Design the side panel of a small two-legged walking robot. Two panels, 15.9 mm apart, carry everything. Sizes are from the midpoint between the hips, x to the rear, z up.

- Hips: 4-40 shoulder screws at x ±5.77, z 0, from outside. Shoulder 3.16 mm, 3.175 mm long; a leg, 2.95 mm thick under the screw's head, turns close against the panel.
- Spacers of 6.35 mm between the panels, held by 4-40 screws at (−13.94, 3.25), (14.57, 3.25), (−18.4, 17.6) and (−18.4, 46.1).
- Top circuit board: underside at z 50.7, 2-56 screw at x −12.8.
- Back circuit board: underside 28° from upright, through 2-56 screw points (17.22, 15.19) and (5.89, 36.50).
- Solder pins stand 0.8 mm out under both boards, above the panel, 6 mm or more from the screws.
- Keep x above −28 and z above −8, where drive arms sweep.

Load: up to 4 N at a hip in walking, and about 9 N if a leg jams. Indoor use, much handled. We need 1,200 a year, for left and right sides.

The boards' screws decide the thickness. They go into the panel's edge, and a 2-56 thread of 2.18 mm in 3.175 mm sheet leaves 0.5 mm on each side. I mill the panel from 1/8 in 6061 sheet, then drill and tap the edges, and nickel plate it against handling.

Each board rests on raised seats 3.2 mm wide, 1.2 mm high on top and 2.3 mm on the back. Pins of 0.8 mm therefore clear the edge by 0.4 and 1.5 mm. Coves of 3.2 mm radius beside the seats suit a milling cutter.

The hip holes are tapped through. A seat of 3.3 mm, 0.15 mm deep, takes the end of the screw's shoulder, so that its head stands closer and the leg rocks less. Seats and lead-ins are the same on both faces, so one shape serves left and right.

A large window lightens the plate, and the drilled edge holes run out into it. The spacer screws pass through plain 3.2 mm holes.

The part in CadQuery (millimetres):

```python
"""Panel, drawn flat from the midpoint between the hips: x to the rear, y up (the brief's z), z through the thickness from one face."""

from math import acos, cos, radians, sin, sqrt, tan
import cadquery as cq

UNC4 = 2.845
UNC2 = 2.184
UNC2_DRILL = 1.75
LEAD_IN = 0.3
HIP_SPACING = 11.53
PANEL_T = 3.175
PANEL_TOP, PANEL_TAIL, BACK_ANGLE = 49.5, (21.15, 2.9), 28
PANEL_NAPE = PANEL_TAIL[0] - (PANEL_TOP - PANEL_TAIL[1]) * tan(radians(BACK_ANGLE))
PANEL_OUTLINE = [(PANEL_NAPE, PANEL_TOP, 0), (-22.7, PANEL_TOP, 0), (-26.5, 35.3, 46), (-24, 17.3, 120), (-20.8, 5.7, 28), (-16.2, -2.9, 12),
                 (-4.2, -4.6, 70), (15, -4.6, 19), (*PANEL_TAIL, 0)]
PANEL_WINDOW = [(-4.7, 44.3, 6.3), (-17.8, 44.3, 6.3), (-14.6, 13.2, 33), (10, 7.4, 2.2), (13.5, 9.6, 2.2), (-1.9, 22.8, 36)]
PANEL_HOLE = 3.2  # stock drill for 1/8 in
HIP_SEAT, HIP_SEAT_DEPTH = 3.3, 0.15  # on both faces: the hip screw's shoulder sinks in, which leaves the leg 0.07 of end play
SEAT_W, SEAT_COVE = 3.2, 3.2  # the raised seats of the boards
TOP_SEAT_X, TOP_SEAT_H = -12.8, 1.2
BACK_SEAT_FIRST, BACK_SEAT_PITCH, BACK_SEAT_H = 12.7, 24.13, 2.3
SEAT_THREAD = 5.9
SEAT_DRILLED = (7.8, 8.5, 11.5)  # top, lower and upper back seat: each hole runs out into the window
STANDOFF_PITCH = 28.5
STRIDE_ROW, TILT_ROW, TILT_TOP = 3.25, -18.4, 46.1  # height of the level pair; x and top of the upright pair
SERVO_OFFSET = 5.45  # from the middle of each spacer pair to the shaft of the servo between them
HIP_XS = [-HIP_SPACING / 2, HIP_SPACING / 2]
TAB_XS = [k * STANDOFF_PITCH / 2 - SERVO_OFFSET for k in (-1, 1)]
TILT_Z = TILT_TOP - TAB_XS[1]
PANEL_HOLES = [(HIP_XS[1] + x, STRIDE_ROW) for x in TAB_XS] + [(TILT_ROW, TILT_Z + x) for x in TAB_XS]
BACK = cq.Location((*PANEL_TAIL, 0), (0, 0, BACK_ANGLE - 90))  # x runs down the panel's back, y out of it
TOP_SEAT = cq.Location((TOP_SEAT_X, PANEL_TOP, 0))
BACK_SEATS = [BACK * cq.Location((-BACK_SEAT_FIRST - k * BACK_SEAT_PITCH, 0, 0)) for k in (0, 1)]
SEATS = [(TOP_SEAT, TOP_SEAT_H), *[(seat, BACK_SEAT_H) for seat in BACK_SEATS]]


def outline(corners):
    """A polygon whose corners are rounded, each with its own radius."""
    points = [corner[:2] for corner in corners]
    shape = cq.Sketch().polygon([*points, points[0]])
    for x, y, radius in corners:
        if radius:
            shape = shape.vertices(cq.selectors.NearestToPointSelector((x, y, 0))).fillet(radius).reset()
    return shape


def seat(height):
    """A raised flat on the panel's edge, with a cove on each side."""
    foot = SEAT_W / 2 + sqrt(SEAT_COVE**2 - (SEAT_COVE - height) ** 2)
    half = acos((SEAT_COVE - height) / SEAT_COVE) / 2  # half of the cove's angle
    mid_x, mid_y = foot - SEAT_COVE * sin(half), SEAT_COVE * (1 - cos(half))
    return (
        cq.Workplane("XY")
        .moveTo(-foot, 0)
        .lineTo(-foot, -1)
        .lineTo(foot, -1)
        .lineTo(foot, 0)
        .threePointArc((mid_x, mid_y), (SEAT_W / 2, height))
        .lineTo(-SEAT_W / 2, height)
        .threePointArc((-mid_x, mid_y), (-foot, 0))
        .close()
        .extrude(PANEL_T)
    )


def drilled(d, depth, thread_d, thread):
    """A blind hole below z = 0 with the drill's point, and the thread in it."""
    return (
        cq.Workplane("XZ")
        .polyline([
            (0, 0), (thread_d / 2, 0), (thread_d / 2, -thread), (d / 2, -thread),
            (d / 2, -depth), (0, -depth - d / 2 / tan(radians(59))),
        ])
        .close()
        .revolve(360, (0, 0, 0), (0, 1, 0))
    )


panel = cq.Workplane("XY").placeSketch(outline(PANEL_OUTLINE)).extrude(PANEL_T)
for place, height in SEATS:
    panel = panel.union(cq.Workplane(obj=seat(height).val().moved(place)))
panel = panel.cut(cq.Workplane("XY").placeSketch(outline(PANEL_WINDOW)).extrude(PANEL_T))

for face, side in ((">Z", 1), ("<Z", -1)):  # both faces alike, since either may be the outer one
    panel = (
        panel.faces(face)
        .workplane(origin=(0, 0, 0))
        .pushPoints([(x, side * y) for x, y in PANEL_HOLES])
        .cskHole(PANEL_HOLE, PANEL_HOLE + 2 * LEAD_IN, 90)
    )
    panel = (
        panel.faces(face)
        .workplane(origin=(0, 0, 0))
        .pushPoints([(x, 0) for x in HIP_XS])
        .cboreHole(UNC4, HIP_SEAT, HIP_SEAT_DEPTH)
    )

for (place, height), depth in zip(SEATS, SEAT_DRILLED):
    mouth = place * cq.Location((0, height, PANEL_T / 2), (-90, 0, 0))
    hole = drilled(UNC2_DRILL, depth, UNC2, SEAT_THREAD)
    panel = panel.cut(cq.Workplane(obj=hole.val().moved(mouth)))

result = panel
```
